Longitudinal rail in the side frame of a trolley that travels on overhead conductors. Datum: one end of the rail.

- It fits between two 40 mm square posts whose facing sides are 1220 mm apart. An M8 screw comes through each post on the rail's axis and reaches 23 mm past the post's face.
- Two uprights stand on it or hang under it, centred at 240 and 980 mm. Each has a 104 × 40 mm foot with two 8.5 mm holes, 38 mm to either side of its centre.
- An actuator pulls on each upright. The worst case passes 5 kN along the rail.
- Brackets, cable lugs and other small fittings must be fixable anywhere along it, also later.
- The foot bolts' heads must not stand above the rail.
- Outdoor use, with vibration from an engine.
- 20 a year.

Fittings anywhere along the length call for slots, so I take 40 × 40 mm slot profile in 6063-T6. It matches the posts and needs only sawing, drilling and tapping.

The rail is 1220 mm long, the distance between the posts. Its core is tapped M8, 25 mm deep at both ends, which takes the 23 mm of screw. At 5 kN a screw of 36.6 mm² sees 137 MPa.

The feet set the cross holes at 202, 278, 942 and 1018 mm. Each is 8.5 mm through the core. On one side it is opened to 13.5 mm, 13 mm deep, so the bolt's head sinks into the slot and bears on the solid core. On the slot's thin lips it would stand proud and could bend them.

All four sinks are on the same side. One drilling jig therefore serves every rail, and a rail above the uprights is simply turned over.

CAD program (CadQuery, mm):

```python
"""Side rail."""

import cadquery as cq

SIDES = (-1, 1)
BAR, SLOT, SLOT_LIP, SLOT_DEPTH, CORE = 40, 8, 4.2, 13, 6.8
HALF, JOINT_HOLE, JOINT_SINK = BAR / 2, 8.5, 13.5
POST_Y = 630
UPRIGHT_Y = 370
UPRIGHT_BOLT = 38
SIDE_LENGTH = 2 * POST_Y - BAR


def mirrored(points):
    """An outline that is symmetric about its first axis, from one half."""
    return [*points, *[(u, -v) for u, v in reversed(points)]]


def slot_outline():
    """The slot on the +x side of a core."""
    lip, floor = HALF - SLOT_LIP, HALF - SLOT_DEPTH
    return mirrored([(HALF, SLOT / 2), (lip, SLOT / 2), (lip, 5.5), (HALF - 1.7, 5.5), (HALF - 2.6, 11.2), (floor + 5.4, 11.2), (floor, 5.8)])


def bar(length):
    """40 x 40 light profile: four 8 mm slots, hollow corners and a core for M8."""
    body = cq.Workplane("XY").rect(BAR, BAR).extrude(length).edges("|Z").fillet(2)
    hollows = (
        cq.Workplane("XY")
        .circle(CORE / 2)
        .rarray(31.2, 31.2, 2, 2)
        .rect(5.8, 5.8)
        .extrude(length)
    )
    body = body.cut(hollows)
    slot = cq.Workplane("XY").polyline(slot_outline()).close().extrude(length)
    for i in range(4):
        body = body.cut(slot.rotate((0, 0, 0), (0, 0, 1), 90 * i))
    return body


length = SIDE_LENGTH
places = [length / 2 + s * UPRIGHT_Y + t * UPRIGHT_BOLT for s in SIDES for t in SIDES]

result = (
    bar(length)
    # M8 core threads in both ends
    .copyWorkplane(cq.Workplane("XY"))
    .circle(8 / 2)
    .cutBlind(25)
    .copyWorkplane(cq.Workplane("XY", origin=(0, 0, length)))
    .circle(8 / 2)
    .cutBlind(-25)
    # For a joint's screw, which goes right through the profile; its head is sunk in the slot and bears on the core.
    .copyWorkplane(cq.Workplane("ZX", origin=(0, HALF, 0)))
    .pushPoints([(z, 0) for z in places])
    .cboreHole(JOINT_HOLE, JOINT_SINK, SLOT_DEPTH)
)
```
